Lets a child swap a toy drone's battery by hand. Datum: the centre of the bay's ceiling; the nose is forward.

- Bay: 24.4 x 48.4 mm, entered from below. Skids end 12.3 mm under the ceiling, and the case must stay above them.
- The ceiling is 0.85 mm thick. A window on each side, 5.3 mm aft and 8.8 mm long, ends 14.5 mm from the centre line. The bay's sides are open there for fingertips.
- Contents: a pouch cell, 20 x 38 x 8 mm with its protection board, which swells with age; a socket, 16 x 4.4 x 6 mm with ears to 18.4 mm, 20.1 mm forward and flush with the ceiling.
- A flat lid closes the top for good.
- It must hold against a 12 N tug.
- 100,000 a year.

The case is 24 x 48 x 11.8 mm, which leaves 0.2 mm a side in the bay and, pushed home, 0.5 mm above the skids' ends. PP suits it, because the latches are moulded on and bend at every swap.

Each latch is an arm, 9 mm wide at its root and narrower above, that rises from the case's foot through the window. A square barb lies 0.8 mm over the ceiling's edge, so a tug can't cam it loose. A pinch on the ribs has to move the barb by 0.8 mm. With an arm 1.2 mm thick at its root and 11.7 mm long, pressed at the top rib, that strains the root by about 1.4 %, which PP bears many times. The barbs have 0.25 mm of room, so they catch in spite of moulding scatter.

Inside, a bulkhead keeps the cell off the socket, and ribs cradle the socket. Lid and floor leave the cell 1.8 mm for padding and swelling. The lid drops into a rim and is welded to a step 0.25 mm wide.

CAD program (FreeCAD, mm):

```python
"""Battery case. z = 0 is its underside, and -y points to the nose; with the case pushed home, the centre of the bay's ceiling lies at (0, 4.5, 11.8)."""

import math
import FreeCAD as App
import Part
from FreeCAD import Vector

DRAFT = 1  # degrees, on moulded walls
LEAST_DRAFT = 0.6  # on the inside walls of the case
LEAD_IN = 0.3
UP = Vector(0, 0, 1)
FLOOR_Z = 19
WALL = 0.85
HEADER_Y = -15.6
HEADER_PITCH = 2.5
HEADER_WAYS = ["+", "+", "key", "thermistor", "-", "-"]  # from the right; the key is too thick for a contact's slot
HEADER_X = [((len(HEADER_WAYS) - 1) / 2 - k) * HEADER_PITCH for k in range(len(HEADER_WAYS))]
KEY_X = HEADER_X[HEADER_WAYS.index("key")]
CASE_W, CASE_L, CASE_H, CASE_WALL, CASE_CORNER_R = 24, 48, 11.8, 0.8, 2
CASE_Y = 4.5
CASE_Z = FLOOR_Z - WALL - CASE_H
CASE_DRAFT = 1.5  # degrees, outside
LID_Z = CASE_H - CASE_WALL  # its inner face, above the case's underside
RIM_T, WELD_BITE, WELD_DEPTH = 0.7, 0.25, 0.4  # shear joint: the rim locates the lid, whose edge melts this far into the wall as it sinks onto its rests
LID_REST_Y, LID_REST_OUT = (-8, 6, 20), 0.4
LATCH_Y, LATCH_W, LATCH_TAPER = 9.8, 9, 3  # a pinch on both latches frees the battery; degrees
LATCH_ROOT, LATCH_GAP, LATCH_T, LATCH_TIP_T, LATCH_LEAN = 1.2, 1, 1.2, 0.85, 1  # height of its root, room and thickness there, thickness at its top; degrees
BARB, BARB_PLAY, BARB_H = 0.8, 0.1, 2.4  # a square barb: how far it lies over the bay's ceiling, its arm's gap to the window's edge, and its height
BARB_ROOM = 0.25  # under the barb, with the battery pushed home
BARB_Z = CASE_H + WALL + BARB_ROOM
GRIP_RIB_Z, GRIP_RIB_R = (2.5, 4.5, 6.5, 8.5), 0.4
CELL_Y, CELL_PLAY = -11.2, 0.6  # the end with the protection board, and its gap to the bulkhead
CELL_LEAD_D, CELL_LEAD_X, CELL_LEAD_Z, SENSE_LEAD_D = 1.4, 7.6, CASE_Z + 4, 0.6
JACK_BODY, JACK_EARS = (16, 4.4, 6), (18.4, 4.4)  # the battery's socket, and its plan over the ears that the lid holds down


def both_sides(half):
    """A closed outline from its right half."""
    return [*half, *[(-x, y) for x, y in reversed(half)]]


def lean(height, angle=DRAFT):
    """How far a wall with that draft moves over its height."""
    return height * math.tan(math.radians(angle))


def prism(points, along):
    return Part.Face(Part.makePolygon([*points, points[0]])).extrude(along)


def block(x, y, z, width, length, height, in_x, in_y):
    """A block that stands centred on that point; its sides move in by in_x and in_y on the way up."""
    w, l = width / 2, length / 2
    shape = Part.makeWedge(-w, 0, -l, -(l - in_y), -(w - in_x), w, height, l, l - in_y, w - in_x)
    shape.rotate(Vector(0, 0, 0), Vector(1, 0, 0), 90)
    shape.translate(Vector(x, y, z))
    return shape


def rib(x, y, z, width, length, height, angle):
    """A block with the same draft on all four sides."""
    return block(x, y, z, width, length, height, lean(height, angle), lean(height, angle))


def case_block(inset, top, height, angle):
    """The case's rounded plan at the top, narrowing on the way down."""
    r = CASE_CORNER_R - min(inset, 1.5)
    step = lean(height, angle)
    x, y, z = CASE_W / 2 - inset - r, CASE_L / 2 - inset - r, top - height
    parts = [
        block(0, CASE_Y, z, 2 * (x + r - step), 2 * y, height, -step, 0),
        block(0, CASE_Y, z, 2 * x, 2 * (y + r - step), height, 0, -step),
    ]
    for k, (sx, sy) in enumerate([(1, 1), (-1, 1), (-1, -1), (1, -1)]):
        centre = Vector(sx * x, CASE_Y + sy * y, z)
        corner = Part.makeCone(r - step, r, height, centre, UP, 90)
        corner.rotate(centre, UP, 90 * k)
        parts.append(corner)
    return parts[0].multiFuse(parts[1:]).removeSplitter()


def case_room():
    """The inside, and the mouth that locates the lid; the step between them is the weld's bite."""
    room = case_block(RIM_T + WELD_BITE, LID_Z, LID_Z - CASE_WALL, LEAST_DRAFT)
    room = room.makeFillet(CASE_WALL / 2, [e for e in room.Edges if e.CenterOfMass.z < CASE_WALL + 0.01])
    width, length = CASE_W - 2 * RIM_T, CASE_L - 2 * RIM_T
    mouth = Part.makeBox(width, length, CASE_WALL, Vector(-width / 2, CASE_Y - length / 2, LID_Z))
    mouth = mouth.makeFillet(CASE_CORNER_R - RIM_T, [e for e in mouth.Edges if e.BoundBox.ZLength > CASE_WALL / 2])
    return room.fuse(mouth)


def latch_x(z):
    """The outer face of the right latch at that height."""
    return CASE_W / 2 + LATCH_GAP + LATCH_T + lean(z - LATCH_ROOT, LATCH_LEAN)


def latch_outline(sign):
    """The latch's width on the way up from its root: the arm narrows (-1), and the pad behind it widens (1)."""
    top = BARB_Z + BARB_H
    half = LATCH_W / 2
    points = both_sides([(half - lean(LATCH_ROOT, LATCH_TAPER), 0), (half, LATCH_ROOT), (half + sign * lean(top - LATCH_ROOT, LATCH_TAPER), top)])
    return prism([Vector(0, LATCH_Y + y, z) for y, z in points], Vector(CASE_W, 0, 0))


def latch():
    """The right latch: an arm that rises from the case's foot through the bay's ceiling, with ribs for a fingertip and a square barb."""
    side, tip, top = CASE_W / 2, latch_x(BARB_Z) + BARB_PLAY + BARB, BARB_Z + BARB_H
    wall, inner = side - CASE_WALL, latch_x(top) - LATCH_TIP_T
    start, along = LATCH_Y - LATCH_W, Vector(0, 2 * LATCH_W, 0)

    angle = math.radians(LATCH_LEAN)
    rise = Vector(math.sin(angle), 0, math.cos(angle)) * GRIP_RIB_R
    out = Vector(math.cos(angle), 0, -math.sin(angle)) * GRIP_RIB_R
    edges = []
    last = Vector(latch_x(0), start, 0)
    for z in GRIP_RIB_Z:
        centre = Vector(latch_x(z), start, z)
        edges.append(Part.LineSegment(last, centre - rise).toShape())
        edges.append(Part.Arc(centre - rise, centre + out, centre + rise).toShape())
        last = centre + rise
    points = [
        (latch_x(BARB_Z), BARB_Z), (tip, BARB_Z), (tip - 0.01, BARB_Z + LEAD_IN), (inner + LEAD_IN, top), (inner, top),
        (side + LATCH_GAP, LATCH_ROOT), (wall, LATCH_ROOT), (wall, 0), (latch_x(0), 0),
    ]
    edges += Part.makePolygon([last, *[Vector(x, start, z) for x, z in points]]).Edges
    arm = Part.Face(Part.Wire(edges)).extrude(along)
    arm = arm.makeFillet(0.4, [
        e for e in arm.Edges
        if abs(e.CenterOfMass.x - side - LATCH_GAP) < 0.01 and abs(e.CenterOfMass.z - LATCH_ROOT) < 0.01
    ])
    arm = arm.common(latch_outline(-1))

    # a pad on the wall takes the root
    points = [(wall, 0), (side + 0.1, 0), (side + 0.1, LATCH_ROOT), (side - 0.02, CASE_H - LEAD_IN), (wall, CASE_H - LEAD_IN)]
    pad = prism([Vector(x, start, z) for x, z in points], along).common(latch_outline(1))
    return arm.fuse(pad).removeSplitter()


front, side, rib_t = CASE_Y - CASE_L / 2 + CASE_WALL, CASE_W / 2 - CASE_WALL, CASE_WALL + 0.05
seat_z, bulkhead, foot = CASE_H - JACK_BODY[2], CELL_Y - CELL_PLAY, CASE_WALL / 2

case = case_block(0, CASE_H, CASE_H, CASE_DRAFT)
case = case.makeChamfer(LEAD_IN, [e for e in case.Edges if e.CenterOfMass.z > CASE_H - 0.01])
hook = latch()
case = case.multiFuse([hook, hook.mirror(Vector(0, 0, 0), Vector(1, 0, 0))]).removeSplitter()
case = case.cut(case_room())

# a bulkhead that stops the cell
ribs = [rib(0, bulkhead - rib_t / 2, foot, 2 * side, rib_t, seat_z + 1.8, DRAFT / 2)]

# ribs that cradle the socket
key_l = bulkhead - rib_t / 2 - front
ribs.append(rib(KEY_X, front + key_l / 2, foot, rib_t, key_l, seat_z + 1.8, DRAFT / 2))
for x, y in both_sides([((side + CELL_LEAD_X) / 2, HEADER_Y)]):
    ribs.append(rib(x, y, foot, side - CELL_LEAD_X, rib_t, seat_z + 1.8, DRAFT / 2))
case = case.multiFuse(ribs).removeSplitter()

jack_w, jack_l = JACK_EARS[0] + 0.2, JACK_BODY[1] + 0.2
case = case.cut(Part.makeBox(jack_w, jack_l, JACK_BODY[2], Vector(-jack_w / 2, HEADER_Y - jack_l / 2, seat_z)))

# notches for the leads
notch_z = CELL_LEAD_Z - CASE_Z - 1
for x, y in both_sides([(CELL_LEAD_X - 0.1, bulkhead)]):
    case = case.cut(rib(x, y, notch_z, CELL_LEAD_D + 0.8, 3 * rib_t, seat_z, -DRAFT))
case = case.cut(rib(-KEY_X, bulkhead, notch_z, SENSE_LEAD_D + 0.8, 3 * rib_t, seat_z, -DRAFT))

# rests on which the weld stops
rests = [
    rib(x, y, foot, 2 * LID_REST_OUT, rib_t, LID_Z - WELD_DEPTH - CASE_WALL / 2, DRAFT / 2)
    for x, y in both_sides([(side - LID_REST_OUT, y) for y in LID_REST_Y])
]
case = case.multiFuse(rests).removeSplitter()

result = case
Part.show(result)
```
